- Holds a ball bearing at its distance from the rotor core of a stepper motor. There is one at each end of the rotor, so 400,000 are needed a year.
- Core: a flat steel face, magnetised; its flux should not leak into the bearing.
- Bearing: its face is 4.2 mm from the core. The inner ring is 12.5 mm across, and the standing shield begins at 12.6 mm and must not be touched.
- Shaft: 8.005 mm across; the part slides on by hand.
- Force: 36 N along the shaft all the time, about 50 N when the shaft is pulled or pushed hard. It turns with the rotor.
- Warmth: up to about 90 °C.

A steel bush would carry flux from the core into the bearing, so this one is plastic. Glass-filled PA6 keeps its length under a steady push, and moulding suits 400,000 plain bushes.

The length is the given 4.2 mm. The bore is 8.2 mm, loose enough to slide over the shaft. Outside it is 12 mm at the core end and tapers by 1° a side to about 11.85 mm at the bearing. There it bears on the 12.5 mm inner ring alone and stays clear of the shield. The bore widens toward the same end, so the bush leaves its mould freely.

At the narrow end about 55 mm² is left, and 50 N makes 0.9 MPa, which is little for this material.

CAD program (CadQuery, mm):

```python
"""Spacer."""

import cadquery as cq

SPACER_D, SPACER_BORE, SPACER_LENGTH = 12, 8.2, 4.2

bore = cq.Workplane("XY").circle(SPACER_BORE / 2).extrude(SPACER_LENGTH, taper=-1)

spacer = cq.Workplane("XY").circle(SPACER_D / 2).extrude(SPACER_LENGTH, taper=1).cut(bore)

result = spacer
```
